This plate ties together the front of an air slide. Measure from its front face, midway between two guide rods.

From behind come the rods: 25 mm, hardened, at ±50 mm, each with an M10 thread and a 1 mm chamfer at its end. They run in bushes whose spacing may differ from yours by a tenth or two. On the centre line, 9 mm up, the cylinder pushes and pulls through a coupling with a 16 mm shank and a 24 mm flange 5.85 mm thick. The flange must lie at the front face and float 0.5 mm up, down and sideways.

In front an adapter plate covers the face. It brings four M8 screws at ±64 and ±15 mm, reaching 14 mm in, and two 8 mm dowels at ±40.5 mm, 15 mm down.

Worst load: 640 N rearward, 180 mm above the rods. Keep the mass low. Width limit 160 mm, height 55 mm. Sixty a year.

The load's moment is 640 × 0.18 = 115 N m, or 58 N m per rod. Each rod therefore stands 16 mm deep in a bored seat and is drawn onto its floor by an M10 screw from the front. Over the 11.5 mm radius inside the rod's chamfer the moment asks 5 kN of that screw.

The thickness follows: 16 mm of seat, 5.5 mm of metal under the screw's head and 10.5 mm to sink the head, 32 mm in all. Aluminium 6061 keeps the 148 x 50 mm plate light. Outline and fixing holes are milled from the front, the seats from the rear.

The right seat is 25 mm and has an M5 set screw from the side. The left one is 25.3 mm, so that rod finds its bushes before it is tightened.

The coupling passes a 17 mm hole with a recess 25 mm wide and 6 mm deep, which gives the float and 0.15 mm of end play. The dowels are pressed in here.

The model, in CadQuery:

```python
"""Tool plate."""

from math import radians, tan
import cadquery as cq

PITCH = {8: 1.25}
TAP_DRILL = {8: 6.8}
DRILL_POINT = 140
TAP_RUN_OUT = 1.6  # pitches drilled past a blind thread
REAM_STOCK, REAM_RUN_OUT = 0.2, 1
LEAD_IN = 0.5
SIDES = (-1, 1)
SLIDE_W = 148
SLIDE_H = 50
SHAFT_D = 25
SHAFT_X = 50
SHAFT_SINK = 16
CYLINDER_RISE = 9
TOOL_PLATE_T = 32
PLATE_SCREW_XZ = [(sx * 64, sz * 15) for sx in SIDES for sz in SIDES]
PLATE_THREAD, PLATE_THREAD_DEPTH = 8, 16
PLATE_DOWEL_XZ = [(s * 40.5, -15) for s in SIDES]
PLATE_DOWEL_D, PLATE_DOWEL_PRESS, PLATE_DOWEL_DEPTH = 8, 0.02, 11
COUPLING_D, COUPLING_FLANGE_D, COUPLING_FLANGE_T, COUPLING_FLOAT = 16, 24, 6, 1
SHAFT_FLOAT = 0.3  # the right rod is located; the left one finds its bushes, and is screwed tight with the slide retracted
PLATE_SET_SCREW_D, PLATE_SET_SCREW_Y = 5, 21


def point_length(d):
    return d / 2 / tan(radians(DRILL_POINT / 2))


def turned(profile):
    """A cutter about the y axis from its half section (radius, y)."""
    return cq.Workplane("XY").polyline(profile).close().revolve(360, (0, 0, 0), (0, 1, 0))


def tapped(d, depth):
    """A blind thread that enters the front."""
    core = TAP_DRILL[d]
    core_depth = depth + TAP_RUN_OUT * PITCH[d]
    return turned([
        (0, 0),
        (d / 2, 0),
        (d / 2, depth),
        (core / 2, depth),
        (core / 2, core_depth),
        (0, core_depth + point_length(core)),
    ])


def reamed(d, depth):
    """A blind reamed hole that enters the front."""
    core = round(d - REAM_STOCK, 1)
    core_depth = depth + REAM_RUN_OUT
    return turned([
        (0, 0),
        (d / 2 + LEAD_IN, 0),
        (d / 2, LEAD_IN),
        (d / 2, depth),
        (core / 2, depth),
        (core / 2, core_depth),
        (0, core_depth + point_length(core)),
    ])


def bored(d, depth):
    """A flat-bottomed seat that enters the back."""
    return turned([
        (0, TOOL_PLATE_T),
        (d / 2 + LEAD_IN, TOOL_PLATE_T),
        (d / 2, TOOL_PLATE_T - LEAD_IN),
        (d / 2, TOOL_PLATE_T - depth),
        (0, TOOL_PLATE_T - depth),
    ])


front = cq.Workplane("XZ")
right = cq.Workplane("YZ", origin=(SLIDE_W / 2, 0, 0))

plate = (
    cq.Workplane("XZ")
    .rect(SLIDE_W, SLIDE_H)
    .extrude(-TOOL_PLATE_T)
    .edges("|Y")
    .fillet(LEAD_IN)
)

thread = tapped(PLATE_THREAD, PLATE_THREAD_DEPTH)
for x, z in PLATE_SCREW_XZ:
    plate = plate.cut(thread.translate((x, 0, z)))

dowel = reamed(PLATE_DOWEL_D - PLATE_DOWEL_PRESS, PLATE_DOWEL_DEPTH)
for x, z in PLATE_DOWEL_XZ:
    plate = plate.cut(dowel.translate((x, 0, z)))

# shaft screws and coupling
plate = (
    plate.copyWorkplane(front)
    .pushPoints([(s * SHAFT_X, 0) for s in SIDES])
    .cboreHole(11, 18, 10.5)
    .copyWorkplane(front)
    .pushPoints([(0, CYLINDER_RISE)])
    .cboreHole(COUPLING_D + COUPLING_FLOAT, COUPLING_FLANGE_D + COUPLING_FLOAT, COUPLING_FLANGE_T)
)

# shaft seats
for s, d in zip(SIDES, (SHAFT_D + SHAFT_FLOAT, SHAFT_D)):
    plate = plate.cut(bored(d, SHAFT_SINK).translate((s * SHAFT_X, 0, 0)))

# set screw, through to the right shaft seat
plate = (
    plate.copyWorkplane(right)
    .pushPoints([(PLATE_SET_SCREW_Y, 0)])
    .hole(PLATE_SET_SCREW_D, SLIDE_W / 2 - SHAFT_X - SHAFT_D / 2 + 0.5)
)

result = plate
```
